The base holds a 160 kg welding robot to the floor and houses the leads that cross its vertical first axis. Datum: floor and that axis; 0° is the robot's left, 90° its rear.
- Floor: four M16 on a 260 mm square.
- Reducer output: face 116 high, 135 across, threads downward, six M12 on a 96 circle from 30°; locating pin, 8 mm shank, at 0° on that circle.
- Turret: underside 168 high, turning ±165°; a felt ring 307 to 319 across, 3 thick, closes the gap.
- Leads: two 20 mm carriers fold on R 65 at radius 141; M6 clamps at radius 123, 58° and 122°.
- Stop: the turret's 32 mm buffer, radius 112, 95 to 119 high, at 135° when J1 is at zero; just past the range, 9.2 kN at the drive's peak torque and 21 kN in a crash at full speed.
- Rear: 200 × 126 connector plate, lid above, 110 × 76 cable grommet.
- Small parts: M8 grease elbow under the reducer's middle, its 8 mm hose leaving to the rear 68 high; M5 earth screw in the box; 18 × 6 zero mark at 270°, 158 high.
- Tilting moment about 2 kN m; dust and splashes; 400 a year.

The shape is a drum with a pedestal inside and a box behind, which would be many welded pieces. At 400 a year a sand casting in ductile iron, milled on its seats, suits it better.

The carriers set the drum's floor: two radii of 65 plus 20 make 150, so it lies 18 above the ground. The drum is 328 across at its foot, with a wall of about 9, and its top at 166 squeezes the felt from 3 to 2.

The pedestal is hollow from below, so the six M12 screws are driven upward through 19 of iron. A 5 deep recess centres the reducer.

The stop lug stands opposite the buffer's zero place. It is 20 thick: asin((10 + 16) / 112) = 13.4°, so contact comes at 166.6°. Below the buffer it widens to 32. In a crash, 21 kN at the lug's top, 28 above the wider part, bends a section 44 × 20: 21,000 × 28 / (44 × 20² / 6) = 200 MPa. Ductile iron yields at about 250, so this upper part holds even without the pedestal's help. The wider part does not: its foot, 101 below the load, is 40 × 32 and would alone see 21,000 × 101 / (40 × 32² / 6) = 311 MPa. But it is cast to the pedestal over a height of 73, and the load lies 33 out from that joint and 64.5 above its middle. There it bends at 21,000 × 33 / (73 × 32² / 6) = 56 MPa and twists at 21,000 × 64.5 / (0.25 × 73 × 32²) = 72 MPa, together √(56² + 3 × 72²) = 137 MPa, so with the pedestal the lug holds.

The underside is relieved by 6, so that only rim and feet bear. Eight 8 mm holes drain the drum into that relief. An unbroken rim would keep the water under the base and, once the relief was full, in the drum. So four grooves 8 wide and 3 deep are milled across the rim's underside, at 0°, 90°, 180° and 270°, between the feet.

The part in build123d (millimetres):

```python
"""Base."""

import math
from collections import namedtuple
from functools import cache
from build123d import *

GROUND = Location()
DRAFT, STOCK = 1.2, 3  # on castings
LEAD_IN = 0.5
DOWEL_TIGHT = 0.01
PIN_STEP = 2  # a diamond pin's shank is so much thinner than its head
PITCH = {3: 0.5, 4: 0.7, 5: 0.8, 6: 1, 8: 1.25, 10: 1.5, 12: 1.75, 16: 2}
CLEAR = {3: 3.4, 4: 4.5, 5: 5.5, 6: 6.6, 8: 9, 10: 11, 12: 13.5, 16: 18}
TAP_DRILL = {3: 2.5, 4: 3.3, 5: 4.2, 6: 5, 8: 6.8, 10: 8.5, 12: 10.2, 16: 14}
DRILL_POINT = 0.182  # of the diameter, 140 degrees
ADD = Mode.ADD
CUT = Mode.SUBTRACT
O = (0, 0)
Holes = namedtuple("Holes", "axis way face points kind d depth through sink", defaults=(False, None))
Seat = namedtuple("Seat", "axis way face centre steps led", defaults=((0,),))  # steps: (diameter, the place along the axis where it ends); led: those with a lead-in
Via = namedtuple("Via", "u v")  # a point that an arc passes through


def polar(r, angle, centre=(0, 0)):
    return centre[0] + r * math.cos(math.radians(angle)), centre[1] + r * math.sin(math.radians(angle))


def ring(circle, count, start=0.0, centre=(0, 0)):
    return [polar(circle / 2, start + 360 * k / count, centre) for k in range(count)]


def grid(us, vs):
    return [(u, v) for u in us for v in vs]


def box(u0, u1, v0, v1, r=0):
    return [(u0, v0, r), (u1, v0, r), (u1, v1, r), (u0, v1, r)]


def sector(r0, r1, a0, a1):
    mid = (a0 + a1) / 2
    return [polar(r0, a0), polar(r1, a0), Via(*polar(r1, mid)), polar(r1, a1), polar(r0, a1), Via(*polar(r0, mid))]


def radial(angle, r0, r1, half, r=0):
    """A rib along a radius."""
    return [(*polar(v, angle + 90, polar(u, angle)), r) for u, v, _ in box(r0, r1, -half, half)]


def xyz(axis, u, v, w):
    return Vector({"X": (w, u, v), "Y": (u, w, v), "Z": (u, v, w)}[axis])


def along(axis, way, u, v, w):
    """A place whose z points along an axis, one way or the other."""
    return Plane(xyz(axis, u, v, w), x_dir=xyz(axis, 1, 0, 0), z_dir=xyz(axis, 0, 0, way)).location


Cycloid = namedtuple("Cycloid", "d flange circle screw count pilot pilot_l nose nose_d out_z out_d out_circle out_screw dowel hub_d hub_l gear_d gear_l gear_screw case_ring out_ring")
RV_J1 = Cycloid(190, 24, 175, 8, 16, 160, 20, 42, 158, 52, 135, 96, 12, 10, 120, 24, 24, 113, 6, 147, 62)
RECESS = 5  # depth of the pilot that takes a cycloidal reducer's output
FOOT_SQUARE, FOOT_BOLTS, FOOT_SIDE, FOOT_H, FOOT_PAD = 300, 260, 90, 32, 36
DRUM_R, DRUM_H, DRUM_WALL = 164, 166, 9
BOX_HALF, BOX_BACK, BOX_UNDER, BOX_SHOULDER, BOX_TOP, BOX_WALL = 105, 252, 12, 142, 152, 7
BOX_MOUTH = box(-84, 84, 169, 238, 6)
BOX_WINDOW = box(-84, 84, 34, 132, 10)
ENTRY = (-55, 55, 28, 104)
HOSE_D, HOSE_Z = 8, 68  # the J1 grease drain
LEAD_D, ENCODER_LEAD_D = 7, 5  # every cable that flexes at J1 or J2 is one of these thin, loose leads
TURRET_UNDER = 168
PEDESTAL_R, PEDESTAL_UNDER = 77, 95
J1_OUT = TURRET_UNDER - RV_J1.out_z
STOP_ANGLE = 135
STOP_END = 95
BUFFER_H = 24
STOP_LUG, STOP_BUTTRESS, STOP_LUG_R = 20, 32, 124  # the lug's thickness at the buffer and below it, and its reach
FLOOR_HOLES = Holes("Z", 1, FOOT_PAD, grid(*[(-FOOT_BOLTS / 2, FOOT_BOLTS / 2)] * 2), "drill", CLEAR[16], FOOT_PAD, True)
RELIEF_R, RELIEF, DRUM_FLOOR = 144, 6, 18  # the base stands on its rim and feet
RIM_GROOVE = (8, 3)  # width and depth of the four grooves that let the water out under the rim
DRAINS = Holes("Z", -1, RELIEF, ring(236, 8, 22.5), "drill", 8, DRUM_FLOOR - RELIEF, True)
J1_OUT_SEAT = Seat("Z", 1, J1_OUT + RECESS, (0, 0), [(RV_J1.out_d, J1_OUT)])
J1_OUT_HOLES = Holes("Z", -1, PEDESTAL_UNDER, ring(RV_J1.out_circle, 6, 30), "drill", CLEAR[12], J1_OUT - PEDESTAL_UNDER, True, (20, 2))
J1_DOWEL = Holes("Z", 1, J1_OUT, ring(RV_J1.out_circle, 1), "ream", RV_J1.dowel - PIN_STEP - DOWEL_TIGHT, 12)
J1_DRAIN = Holes("Z", -1, PEDESTAL_UNDER, [O], "tap", 8, J1_OUT - PEDESTAL_UNDER, True)  # spent grease leaves under the reducer
HOSE_HOLE = Holes("Y", 1, PEDESTAL_R + 6, [(0, HOSE_Z)], "drill", HOSE_D + 2, 18, True)
Carrier = namedtuple("Carrier", "floor fold turret sense leads")  # the angles of its clamps and its fold, the way it leaves the floor clamp, and its leads' sizes
DECK_CARRIER, ARM_CARRIER = Carrier(58, -30, 60, -1, (LEAD_D, ENCODER_LEAD_D, LEAD_D, ENCODER_LEAD_D)), Carrier(122, 263, 175, 1, (LEAD_D,) * 4)
CARRIERS = (DECK_CARRIER, ARM_CARRIER)
FLOOR_CLAMP_R = 123
FLOOR_CLAMP_TAPS = Holes("Z", 1, DRUM_FLOOR, [polar(FLOOR_CLAMP_R, c.floor) for c in CARRIERS], "tap", 6, DRUM_FLOOR - RELIEF, True)
BASE_EARTH = Holes("Z", 1, 31, [(64, 205)], "tap", 5, 11)  # its boss is masked bare
LID_STOCK, LID_FACE_R = 2, 162  # the box's top is milled up to this radius
LID_HALF = BOX_HALF - 7
LID_HOLES = Holes("Z", 1, BOX_TOP, grid((-91, 91), (165, 228)), "tap", 5, 10)
PANEL_HOLES = Holes("Y", 1, BOX_BACK, grid((-92, 92), (28, 83, 138)), "tap", 5, 10)
MARK = (18, 6)
BASE_MARK = (-162, 158)  # y of its pad, z of its middle


def segments(points):
    """The lines and arcs of a closed outline of corners (u, v), rounded corners (u, v, radius) and Via points."""
    run = []
    for before, here, after in zip(points[-1:] + points[:-1], points, points[1:] + points[:1]):
        p = Vector(*here[:2])
        if isinstance(here, Via):
            run.append((Vector(*before[:2]), p, Vector(*after[:2])))
        elif len(here) == 3 and here[2]:
            a, b = (Vector(*before[:2]) - p).normalized(), (Vector(*after[:2]) - p).normalized()
            half = math.acos(a.dot(b)) / 2
            reach = here[2] / math.tan(half)
            run.append((p + a * reach, p + (a + b).normalized() * (here[2] / math.sin(half) - here[2]), p + b * reach))
        else:
            run.append((p,))
    out = []
    for this, following in zip(run, run[1:] + run[:1]):
        if len(this) == 3:
            out.append(this)
        if (this[-1] - following[0]).length > 1e-6:
            out.append((this[-1], following[0]))
    return out


def face_of(points, place):
    edges = [[place(p.X, p.Y) for p in s] for s in segments(list(points))]
    return Face(Wire([Edge.make_line(*e) if len(e) == 2 else Edge.make_three_point_arc(*e) for e in edges]))


def sketch(axis, w, points):
    return face_of(points, lambda u, v: xyz(axis, u, v, w))


def prism(axis, a, b, points, mode=ADD, draft=0.0):
    """An outline extruded from a to b along an axis; with draft it narrows toward b."""
    face, way = sketch(axis, a, points), xyz(axis, 0, 0, b - a).normalized()
    return extrude(face if face.normal_at().dot(way) > 0 else sketch(axis, a, points[::-1]), abs(b - a), dir=way, taper=draft, mode=mode)


def skim(axis, way, face, points=box(-900, 900, -900, 900)):
    """Takes a casting's stock off a face."""
    prism(axis, face, face + way * 3 * STOCK, points, CUT)


def turned(axis, centre, points, mode=ADD):
    """A section of (radius, place along the axis) revolved about an axis through centre."""
    section = face_of(points, lambda r, w: xyz(axis, centre[0], centre[1] + r, w))
    return revolve(section, Axis(xyz(axis, *centre, 0), xyz(axis, 0, 0, 1)), mode=mode)


def rod(axis, centre, d, a, b, mode=ADD, bore=0):
    return turned(axis, centre, [(bore / 2, a), (d / 2, a), (d / 2, b), (bore / 2, b)], mode)


def cone(r, a, b):
    """The radius at b of a drafted round that has radius r at a."""
    return r - abs(b - a) * math.tan(math.radians(DRAFT))


def circle(r, centre=O):
    return [polar(r, 0, centre), Via(*polar(r, 90, centre)), polar(r, 180, centre), Via(*polar(r, 270, centre))]


def drilled_depth(holes):
    """How deep the drill's full diameter goes."""
    return holes.depth + (0 if holes.through else {"tap": 2.5 * PITCH.get(holes.d, 0), "ream": 2, "drill": 0}[holes.kind])


def drill_d(holes):
    return {"tap": TAP_DRILL.get(holes.d), "ream": round(holes.d - 0.2, 1), "drill": holes.d}[holes.kind]


def drill(*patterns, frame=GROUND):
    """Patterns of drilled, tapped and reamed holes, with their counterbores."""
    tools = []
    for h in patterns:
        top, core, deep = (3 if h.sink else 0), drill_d(h) / 2, drilled_depth(h)
        section = [(0, top)] + ([(h.sink[0] / 2, top), (h.sink[0] / 2, -h.sink[1]), (h.d / 2, -h.sink[1])] if h.sink else [(h.d / 2, 0)]) + [(h.d / 2, -h.depth)]
        if h.through:
            section += [(0, -h.depth)]
        else:
            section += ([(core, -h.depth), (core, -deep)] if deep > h.depth else []) + [(0, -deep - 2 * core * DRILL_POINT)]
        tool = Solid.revolve(face_of(section, lambda r, w: Vector(r, 0, w)), 360, Axis.Z)
        tools += [tool.moved(frame * along(h.axis, h.way, *p, h.face)) for p in h.points]
    add(tools, mode=CUT)


def bore(*seats):
    """Stepped bores with their lead-ins."""
    for s in seats:
        section, w = [(0, s.face)], s.face
        for k, (d, end) in enumerate(s.steps):
            section += [(d / 2 + LEAD_IN, w), (d / 2, w - s.way * LEAD_IN)] if k in s.led else [(d / 2, w)]
            section += [(d / 2, end)]
            w = end
        turned(s.axis, s.centre, section + [(0, w)], CUT)


def blend(builder, radius, where=lambda p: True):
    """Fillets the edges made by the last feature whose middles satisfy where."""
    fillet([e for e in builder.edges(Select.NEW) if where(e.position_at(0.5))], radius)


def mark_pad(y, z):
    wide, high = MARK[0] / 2 + 1, MARK[1] / 2 + 1
    prism("Y", y, y + 4, box(-wide, wide, z - high, z + high, 1))


@cache
def base_body():
    half, inner, top = FOOT_SQUARE / 2 + 0.5, FOOT_SQUARE / 2 - FOOT_SIDE, DRUM_H + STOCK
    with BuildPart() as base:
        turned("Z", O, [(0, -STOCK), (DRUM_R, -STOCK), (cone(DRUM_R, -STOCK, top), top), (0, top)])
        with BuildPart() as feet:
            for sx, sy in grid((-1, 1), (-1, 1)):
                prism("Z", -STOCK, FOOT_H, [(sx * inner, sy * inner, 8), (sx * half, sy * inner, 8), (sx * half, sy * half, 16), (sx * inner, sy * half, 8)], draft=DRAFT)
            fillet(feet.edges().group_by(Axis.Z)[-1], 4)
        blend(base, 3, lambda p: p.Z > 0)
        with BuildPart() as bay:
            prism("Z", BOX_UNDER, BOX_SHOULDER, box(-BOX_HALF, BOX_HALF, 100, BOX_BACK + 7), draft=DRAFT)
            fillet(bay.edges().filter_by(Axis.Y), 3)
            prism("Z", BOX_SHOULDER - 4, BOX_TOP + LID_STOCK, box(-LID_HALF, LID_HALF, 110, BOX_BACK + 8), draft=DRAFT)
            prism("Y", BOX_BACK + STOCK, BOX_BACK + 9, box(-BOX_HALF, BOX_HALF, 0, BOX_TOP + LID_STOCK), CUT)
        for centre in FLOOR_HOLES.points:
            turned("Z", centre, [(0, FOOT_H - 4), (16, FOOT_H - 4), (14, FOOT_PAD), (0, FOOT_PAD)])
        mark_pad(*BASE_MARK)
    return base.part


@cache
def base_room():
    wall, top = DRUM_R - DRUM_WALL, DRUM_H + STOCK
    with BuildPart() as room:
        turned("Z", O, [(0, J1_OUT + STOCK), (RV_J1.out_d / 2 - 4, J1_OUT + STOCK), (RV_J1.out_d / 2 - 3, J1_OUT_SEAT.face + STOCK), (PEDESTAL_R, J1_OUT_SEAT.face + STOCK),
                        (PEDESTAL_R + 7, DRUM_FLOOR, 8), (wall, DRUM_FLOOR, 8), (cone(wall, BOX_UNDER, top), top), (0, top)])
        for thick, high in ((STOP_LUG, STOP_END + BUFFER_H), (STOP_BUTTRESS, STOP_END - 4)):
            prism("Z", DRUM_FLOOR, high, radial(STOP_ANGLE + 180, PEDESTAL_R - 6, STOP_LUG_R, thick / 2, 4), CUT)
        with BuildPart() as bay:
            prism("Z", BOX_UNDER + BOX_WALL, BOX_TOP - 15, box(BOX_WALL - BOX_HALF + 1, BOX_HALF - BOX_WALL - 1, 100, BOX_BACK - 14, 8), draft=DRAFT)
            fillet(bay.edges().group_by(Axis.Z)[0], 4)
            fillet(bay.edges().group_by(Axis.Z)[-1], 5)
            rod("Z", O, 2 * DRUM_R, 0, DRUM_H, CUT)
            turned("Z", BASE_EARTH.points[0], [(0, BOX_UNDER), (10, BOX_UNDER), (8, BASE_EARTH.face), (0, BASE_EARTH.face)], CUT)
        prism("Z", BOX_TOP - 20, BOX_TOP + LID_STOCK, BOX_MOUTH)
        prism("Y", BOX_BACK - 20, BOX_BACK + STOCK, BOX_WINDOW)
        prism("Y", 125, 175, box(*ENTRY, 15))
        turned("Z", O, [(0, -STOCK), (RELIEF_R + 2, -STOCK), (RELIEF_R, RELIEF, 4), (PEDESTAL_R - 4, RELIEF, 8), (PEDESTAL_R - 10, PEDESTAL_UNDER, 6), (0, PEDESTAL_UNDER)])
    return room.part


with BuildPart() as base:
    add(base_body())
    add(base_room(), mode=CUT)
    skim("Z", -1, 0)
    for axis in ("X", "Y"):  # each cut crosses the rim twice, and the relief between
        prism(axis, -DRUM_R - 1, DRUM_R + 1, box(-RIM_GROOVE[0] / 2, RIM_GROOVE[0] / 2, -1, RIM_GROOVE[1]), CUT)
    skim("Z", 1, DRUM_H)
    skim("Z", 1, J1_OUT_SEAT.face, circle(PEDESTAL_R + 9))
    skim("Y", 1, BOX_BACK)
    skim("Z", 1, BOX_TOP, sector(LID_FACE_R, 2 * BOX_BACK, 45, 135))
    bore(J1_OUT_SEAT)
    drill(FLOOR_HOLES, DRAINS, J1_OUT_HOLES, J1_DOWEL, J1_DRAIN, HOSE_HOLE, FLOOR_CLAMP_TAPS, BASE_EARTH, LID_HOLES, PANEL_HOLES)

result = base.part
```
